- Guides a valve stem and backs up a soft PTFE seal ring, so that pressure cannot push the ring into a gap.
- Stem: 4.96 mm, polished stainless, 5 mm stroke, 60 cycles a minute. It must stay centred, with no more than 0.05 mm of play.
- Housing: plain 9 mm bore, entered from one end.
- The seal ring's flat heel, 8.94 mm across with a 5 mm bore, lies on one face. The other face rests on a gland or on the next seal.
- 4 mm of axial room.
- Glue at 1 MPa on the seal pushes with 44 N.
- No lubrication can be relied on.
- Needed: 3,000 a year.

The stem runs dry, so the guide is acetal, which slides on polished stainless without scoring it. It is turned, and the bore is reamed to 5 mm for 0.04 mm of play.

The outside is 9.00 mm, a light push fit in the housing, which leaves the PTFE ring no gap to creep into there. Any play at the outside would add to that at the stem: with a looser outside of 8.97 mm, the stem could shift by 0.04 + 0.03 = 0.07 mm across the housing, 0.02 mm more than allowed. The push fit leaves only the 0.04 mm at the stem. Length is the full 4 mm, the most guidance that the room allows.

Edges are broken by only 0.15 mm, because a larger chamfer would open a groove next to the soft ring. Under the seal's heel the 44 N spread over about 37 mm² and make 1.2 MPa, which is light for acetal. Both ends are the same, so the washer can go in either way round.

CAD program (CadQuery, mm):

```python
"""Packing washer."""

import cadquery as cq

FINE_EDGE = 0.15  # broken edge beside a narrow face that bears or seals
BOX_D = 9
GUIDE_BORE = 5
WASHER_D, WASHER_T = BOX_D, 4  # a light push fit in the housing, so that only the stem has play


washer = (
    cq.Workplane("XY")
    .circle(WASHER_D / 2)
    .circle(GUIDE_BORE / 2)
    .extrude(WASHER_T)
    .edges("%CIRCLE")
    .chamfer(FINE_EDGE)
)

result = washer
```
